Two sliding bolts work the parachute of our drone: one holds its lid, the other its release lever. Design one bolt for both.

Datum is the middle of the catch, a 4 mm thick tongue or lever in a 5 mm slot. On both sides of the slot a metal keeper guides the bolt in a groove 4.5 wide and 2.5 high, out to 17.4. A servo's axis stands 25.5 from the datum and 5.6 to one side of the bolt's line. Its crank has a 2 mm pin at radius 6.5 and swings 44° each way from square to the bolt's travel. A buttress 33.5 from the datum stops the drawn bolt.

Drawn, the bolt must clear the catch by at least 1 mm. Shut, it must bear in the keeper on both sides, and pull down a catch that stands slightly high. The catch lifts with up to 70 N; the servo gives 15 N, and 33 N for moments. Outdoor use, 80 a year.

The bolt is a flat slider, so I cut it by laser from 2 mm 301 stainless, which is hard and doesn't rust. Tumbling smooths its edges for the grooves.

The shank is 4 wide, with 0.25 play at each side. The crank moves it 2 × 6.5 × sin 44° = 9.0. With 26.5 from the pin's slot to the tip, the shut bolt ends 5.5 past the middle, 3 into the far side of the keeper. Drawn, it stops 1.5 clear of the catch. Held on both sides of a 5 mm gap, it sees about 33 MPa at 70 N.

The crank's pin also moves 1.8 sideways, so the 9 x 7 head has a slot 4.6 long and 2.2 wide across the travel. The head's rear edge meets the buttress.

A 30° bevel, 1 high, is ground under the tip. It rides over the edge of a catch that stands high and draws it down. The tip's corners are chamfered by 1.

The model, in FreeCAD:

```python
"""Latch bolt. About its slot, in which the servo's crank runs. It is drawn back 1.5 past the tongue or the lever, and its bevel pulls these down."""

import math
import FreeCAD as App
import Part
from FreeCAD import Vector

CRANK_PIN = 2
BOLT_W = 4
BOLT_T = 2
BOLT_HEAD = (9, 7)
BOLT_L = 26.5
BOLT_BEVEL = (1, 30)


def tan(degrees):
    return math.tan(math.radians(degrees))


def prism(corners, length):
    """A polygon in the YZ plane, drawn out evenly to both sides of its plane."""
    points = [Vector(-length / 2, y, z) for y, z in corners]
    outline = Part.makePolygon(points + points[:1])
    return Part.Face(outline).extrude(Vector(length, 0, 0))


def slot(length, width, height):
    """A slot along X with round ends, about the origin."""
    r = width / 2
    x = length / 2 - r
    outline = Part.Wire([
        Part.LineSegment(Vector(-x, -r, 0), Vector(x, -r, 0)).toShape(),
        Part.Arc(Vector(x, -r, 0), Vector(x + r, 0, 0), Vector(x, r, 0)).toShape(),
        Part.LineSegment(Vector(x, r, 0), Vector(-x, r, 0)).toShape(),
        Part.Arc(Vector(-x, r, 0), Vector(-x - r, 0, 0), Vector(-x, -r, 0)).toShape(),
    ])
    return Part.Face(outline).extrude(Vector(0, 0, height))


def latch_bolt_blank():
    head_x, head_y = BOLT_HEAD
    head = Part.makeBox(head_x, head_y, BOLT_T, Vector(-head_x / 2, -head_y / 2, 0))
    head = head.makeFillet(1, [e for e in head.Edges if e.BoundBox.ZLength > BOLT_T / 2])

    w = BOLT_W / 2
    outline = Part.makePolygon([
        Vector(-w, 0, 0),
        Vector(w, 0, 0),
        Vector(w, BOLT_L - 1, 0),
        Vector(w - 1, BOLT_L, 0),
        Vector(-w + 1, BOLT_L, 0),
        Vector(-w, BOLT_L - 1, 0),
        Vector(-w, 0, 0),
    ])
    shank = Part.Face(outline).extrude(Vector(0, 0, BOLT_T))

    blank = head.fuse(shank).removeSplitter()
    return blank.cut(slot(CRANK_PIN + 2.6, CRANK_PIN + 0.2, BOLT_T))


rise, angle = BOLT_BEVEL
bolt = latch_bolt_blank()
bolt = bolt.cut(prism([(BOLT_L - rise / tan(angle), 0), (BOLT_L, 0), (BOLT_L, rise)], BOLT_W))

result = bolt.removeSplitter()
Part.show(result)
```
